Four of these hold an air cylinder's stack together and carry a hose bracket at its rear. Counted from the front face of the mounting plate, which lies flat against a housing, the plate is tapped 1/2-20 right through its 15.9 mm, the stack behind has 13.1 mm holes and ends at 187.8 mm, and then come an 11.1 mm nut, a bracket up to 10 mm thick, a 2 mm washer, a 3.2 mm lock washer and a second 11.1 mm nut. Between the blocks a barrel's wall passes 6.9 mm from the centre line; at 10 bar each one is pulled with 2.7 kN, and the yearly need is 240.

Nothing may stand out of the plate's front face, and the rear must reach past two nuts. The stack with the thickest bracket ends at 225.2 mm. A rod 234 mm long, set 1 mm below the front face, reaches 235 mm and leaves nearly 10 mm to spare.

The diameter is 12.7 mm all along, the thread's own outside size, so bar goes straight to threading with no turned-down shank. It clears the barrel by 0.6 mm.

Strength decides little: 2.7 kN on the thread's 103 mm² is 26 MPa. That allows free-cutting 303 stainless, which threads cleanly and does not rust where it shows. Both tips have a 1 mm chamfer, to start the plate's thread at one end and the nuts at the other.

The model, in OpenSCAD:

```openscad
// Tie rod.

$fn = 96;

LEAD_IN = 1;
TIE_D = 12.7;
TIE_L = 234;

// Round piece, from the corners (diameter, z) of its half section.
module turned(steps) {
    rotate_extrude()
        polygon([for (s = steps) [s[0] / 2, s[1]]]);
}

turned([
    [0, 0],
    [TIE_D - 2 * LEAD_IN, 0],
    [TIE_D, LEAD_IN],
    [TIE_D, TIE_L - LEAD_IN],
    [TIE_D - 2 * LEAD_IN, TIE_L],
    [0, TIE_L]
]);
```
